Cutting a hatch into the nose of our unmanned aircraft leaves a limp edge. I want a piece inside the pod that stiffens it and seats the seal. Work in the seam's plane: x along it from the nose, heights above it.

The pod's outside half-width is 32 at x 10, 48 at 24, 79 at 75, 105 at 155, 123 at 270, 131 at 420 and 132 from 550; its wall is 1.4. The seam runs to x 667.

The hatch's underside is at +0.4. A foam seal 6 wide and 2 thick goes between, squeezed by 30%.

The hatch's hook is 20 wide. It drops in 12 mm ahead of its home place, then slides aft. At home its neck fills x 50 to 62, and its tongue reaches x 72 with its top at −5. It may pull up with 40 N.

Battery packs drop through between x 160 and 320, out to 80 from the centre. 100 a year.

Foam of 2 mm squeezed by 30% leaves 1.4 mm, so the top face lies at 0.4 − 1.4 = −1.0. The hook's tongue starts at −5. That fixes the thickness at 4 mm, and birch plywood comes in it. It is flat and laser-cut.

The outline follows the pod's inside with a little room for glue. Along the bay the piece is a band about 14 mm wide, enough for the 6 mm seal and a hand's weight on the edge. It leaves about 90 mm each side of the centre at x 160, so the packs pass. The band is open at its aft end, x 659.

Forward of x 85 it closes into a deck. A slot from x 36 to 62, 20.6 mm wide, lets the hook in at its forward place. Behind it, 23 mm of deck remains over a tongue that needs 10.

The part in CadQuery (millimetres):

```python
"""Sill. Stiffens the bay's edge; the hatch's hook passes through its front deck.
Drawn with its underside on z = 0, which is height -5 from the seam's plane."""

import math
import cadquery as cq

POD_WALL = 1.4
DRAFT = 1.5     # the flat belly and back lean this much from the mould's parting
BOND = 0.1      # glue line
POD_ROWS = [(0, 3, 376, 382, 379, 2, 2), (3, 18, 357, 400, 379, 2, 2), (10, 32, 339, 418, 379, 2, 2), (24, 48, 320, 438, 380, 2, 2.1),
            (45, 63, 305, 459, 382, 2, 2.2), (75, 79, 295, 483, 385, 2, 2.3), (110, 92, 290, 505, 388, 2, 2.4), (155, 105, 288, 528, 392, 2.1, 2.6),
            (210, 116, 287, 549, 396, 2.1, 2.8), (270, 123, 287, 562, 401, 2.2, 3), (340, 128, 287, 568, 406, 2.2, 3.3), (420, 131, 287, 569, 411, 2.3, 3.6),
            (550, 132, 287, 563, 420, 2.5, 4), (660, 132, 287, 560, 425, 2.6, 4.4), (780, 132, 287, 559, 425, 2.8, 4.8), (850, 132, 287, 559, 425, 3.1, 5),
            (900, 132, 287, 559, 425, 4.3, 5.2), (950, 132, 287, 559, 425, 8, 5.5), (1000, 132, 287, 559, 425, 9.5, 5.8),   # the shoulders flare over the wing's nose
            (1100, 132, 287, 558, 425, 8, 6), (1240, 132, 287, 558, 425, 6, 6), (1380, 132, 287, 558, 425, 6, 6)]
SILL_Z, SILL_SLOPE = 386, 4          # the hatch seam: its height at the nose, and how it rises aft
HATCH_LENGTH = 667
SEAM = 0.8
FOAM_GAP = 1.4
SILL_TOP = SEAM / 2 - FOAM_GAP
SILL_T = 4
SILL_W = 14
SILL_DECK = 85
HOOK_X = 62
SILL = cq.Location(cq.Vector(0, 0, SILL_Z), cq.Vector(0, 1, 0), -SILL_SLOPE)


def row_curves(rows):
    """Each row's place on its curve, and the slopes there. A round nose grows with the root of the station."""
    spot = (lambda x: math.sqrt(max(x - rows[0][0] + 0.08, 0))) if rows[0][1] < 5 else (lambda x: x)
    us = [spot(r[0]) for r in rows]
    rates = [[(v - u) / (ub - ua) for u, v in zip(a, b)] for a, b, ua, ub in zip(rows, rows[1:], us, us[1:])]
    return spot, us, [rates[0], *([2 * p * q / (p + q) if p * q > 0 else 0 for p, q in zip(a, b)] for a, b in zip(rates, rates[1:])), rates[-1]]


def row_at(rows, x):
    """The row at station x, on curves that pass through the given rows and never overshoot them."""
    spot, us, slopes = row_curves(rows)
    k = min(max(sum(u <= spot(x) for u in us) - 1, 0), len(us) - 2)
    h = us[k + 1] - us[k]
    t = (spot(x) - us[k]) / h
    return [x, *((1 + 2 * t) * (1 - t) ** 2 * a + t * (1 - t) ** 2 * h * p + t * t * (3 - 2 * t) * b + t * t * (t - 1) * h * q
                 for a, b, p, q in list(zip(rows[k], rows[k + 1], slopes[k], slopes[k + 1]))[1:])]


def skin_point(rows, x, turn, inset=0.0):
    """A point and its normal at station x, turn degrees round from the back (0) by starboard to the belly (180), on a face that lies inset under the outside."""
    def on(row, a):
        station, half, low, high, mid, above, below = row
        s, c = math.sin(math.radians(a)), math.cos(math.radians(a))
        rise, n = (high - mid, above) if c > 0 else (mid - low, below)
        r = (abs(s) ** n + abs(c) ** n) ** (-1 / n)
        lean = math.tan(math.radians(DRAFT)) * min(max((n - 2) / 0.25 if c > 0 and rows is POD_ROWS else (n - 2.6) / 0.6, 0), 1)
        return cq.Vector(station, half * r * s, mid + (rise - lean * half * r * abs(s)) * r * c)
    over = x
    for _ in range(4 if inset else 1):
        row = row_at(rows, over)
        normal = (on(row_at(rows, over + 0.02), turn) - on(row, turn)).cross(on(row, turn + 0.1) - on(row, turn - 0.1)).normalized()
        over = max(x + normal.x * inset, rows[0][0])
    point = on(row, turn) - normal * inset
    return cq.Vector(x, point.y, point.z), normal


def turn_at(rows, x, z, inset=0.0):
    """How far round the body its starboard side passes the height z."""
    low, high = 0.2, 179.8
    for _ in range(18):
        turn = (low + high) / 2
        low, high = (turn, high) if skin_point(rows, x, turn, inset)[0].z > z else (low, turn)
    return turn


def pod_half_width(x, z, inset=POD_WALL + BOND):
    return skin_point(POD_ROWS, x, turn_at(POD_ROWS, x, z, inset), inset)[0].y


def at(place, x=0.0, y=0.0, z=0.0):
    return cq.Vector(*(place * cq.Location(cq.Vector(x, y, z))).toTuple()[0])


def plan_outline(place, xs, heights, inset=POD_WALL + 1.5 * BOND):
    """The pod's inside where a nearly level plate lies between two heights of a place."""
    right = [(x, min(pod_half_width(p.x, p.z, inset) for p in (at(place, x, 0, z) for z in heights))) for x in xs]
    left = [(x, -y) for x, y in reversed(right)]
    return (
        cq.Workplane("XY")
        .moveTo(*right[0])
        .spline(right[1:], includeCurrent=True)
        .lineTo(*left[0])
        .spline(left[1:], includeCurrent=True)
        .close()
    )


SILL_STATIONS = (14, 20, 28, 38, 50, 66, 85, 110, 140, 175, 215, 260, 310, 370, 430, 500, 575, HATCH_LENGTH - 8)
heights = (SILL_TOP - SILL_T, SILL_TOP)
end = HATCH_LENGTH
opening = cq.Workplane("XY").center(HOOK_X - 13, 0).rect(26, 20.6).extrude(SILL_T).edges("|Z").fillet(1)

room = plan_outline(SILL, [x for x in SILL_STATIONS[:-1] if x >= SILL_DECK] + [end], heights, POD_WALL + SILL_W).extrude(SILL_T)

result = plan_outline(SILL, SILL_STATIONS, heights).extrude(SILL_T).cut(room).cut(opening)
```
